Our coil feeder is set in place by the customer's crane, without a coil. It hangs from lugs at the straightener's end and from one eye on top of the coil column. Please design the eye.

It stands on the column's flat steel top, on the centre line, with its middle 53 mm behind the column's front face. The top is 10 mm thick, as is the front wall, and the column is hollow beneath. Inside, 122 mm below the top's upper face, a 10 mm cross plate lies under the eye, welded to the front bearing's housing and to the column's walls. The crane's shackle needs a round opening of 50 mm. The machine may weigh 3,000 kg; take half of that, 14.7 kN, as the vertical load here. The sling leans up to 45° along the machine, toward the straightener, so the pull reaches 20.8 kN. A spreader beam keeps it from leaning sideways.

The column is a welded structure of mild steel and is painted. Quantity: 60 a year.

The sling only leans along the machine, so a flat plate set in that direction takes the whole pull in its own plane. It is laser cut from 20 mm S235, which welds readily to the column's top, and is painted with it. No bolts are needed for an eye that never comes off.

The hole is 50 mm for the shackle, with its centre 50 mm above the column's top. The plate is 88 mm wide there, which leaves 19 mm on each side: 20,800 / (2 x 19 x 20) = 27 MPa. Above the hole stand 20 mm, and the upper corners are rounded at 43 mm to follow it.

Toward the column's top the plate widens to 116 mm. A leaning sling also tips the eye, with 14,700 N x 50 mm = 735 N m at the top, and the greater width lowers the stress from that.

The column's top is too weak to hold the eye alone. Tipping would leave the half of a foot on it that is away from the straightener to pull with 7.35 + 735 / 77 = 16.9 kN, 43 mm behind the front wall. On a strip of the top some 144 mm wide and 10 mm thick that is 16,900 x 43 / (144 x 10² / 6) = 303 MPa, and S235 yields at 235. So the plate runs on 122 mm below the top's upper face, 116 mm wide, through a slot in the top, and stands on the cross plate. It is welded to both, along both sides, with a throat of 5 mm.

The cross plate then takes the 14.7 kN upward, and the housing holds it right under the eye. The tipping only loads the two plates in their own planes: the top with 14.7 x 172 / 122 = 20.7 kN toward the straightener, and the cross plate with 6.0 kN the other way. The welds at the top bear 20,700 / (2 x 5 x 116) = 18 MPa, and those at the cross plate less.

The designer of the column's top is asked for the slot: 118 x 22 mm, long along the machine, on the centre line and with its middle 53 mm behind the front face. The eye is welded to the cross plate first, before that plate goes into the column: in there the front wall stands only 33 mm from the eye, too close for a torch to lay the weld on that side, 112 mm down. The two go in together from above, while the column is still open there. Then the top is lowered over the eye, and welded to it and to the column.

The model, in build123d:

```python
"""Lifting eye, lying flat: the origin is in its middle, level with the upper face of the column's top, and y points up."""

from math import acos, sin, tan
from build123d import *

CUT = Mode.SUBTRACT


def span(size):
    return tuple(sorted(size)) if isinstance(size, tuple) else (-size / 2, size / 2)


def across(axis, size):
    """The sketch plane at the start of a span, for Y at its end, and the span's length."""
    low, high = span(size)
    return {"X": Plane.YZ.offset(low), "Y": Plane.XZ.offset(-high), "Z": Plane.XY.offset(low)}[axis], high - low


def outline(points, plane=Plane.XY):
    """A closed sketch through (u, v) or (u, v, corner radius)."""
    turns = []
    for before, at, after in zip(points[-1:] + points[:-1], points, points[1:] + points[:1]):
        p, r = Vector(*at[:2]), at[2] if len(at) > 2 else 0
        a, b = (Vector(*before[:2]) - p).normalized(), (Vector(*after[:2]) - p).normalized()
        half = acos(max(-1, min(1, a.dot(b)))) / 2
        turns.append([p + a * (r / tan(half)), p + (a + b).normalized() * (r / sin(half) - r), p + b * (r / tan(half))] if r else [p])
    with BuildSketch(plane) as sketch:
        with BuildLine():
            for turn, following in zip(turns, turns[1:] + turns[:1]):
                if len(turn) == 3:
                    ThreePointArc(*turn)
                if (following[0] - turn[-1]).length > 1e-6:
                    Line(turn[-1], following[0])
        make_face()
    return sketch.sketch


def plate(points, size, axis="Z", mode=Mode.ADD):
    plane, length = across(axis, size)
    extrude(outline(points, plane), length, dir=plane.z_dir, mode=mode)


def boss(d, size, at=((0, 0),), axis="Z", mode=Mode.ADD):
    plane, length = across(axis, size)
    with Locations(*[plane.location * Pos(u, v, length / 2) for u, v in at]):
        Cylinder(d / 2, length, mode=mode)


def drill(d, size, at=((0, 0),), axis="Z"):
    boss(d, size, at, axis, CUT)


with BuildPart() as p:
    # below y = 0 it runs through the slot in the top, and stands on the cross plate
    plate([(-58, -122), (58, -122), (58, 0), (44, 25), (44, 95, 43), (-44, 95, 43), (-44, 25), (-58, 0)], 20)
    drill(50, 20, [(0, 50)])

result = p.part
```
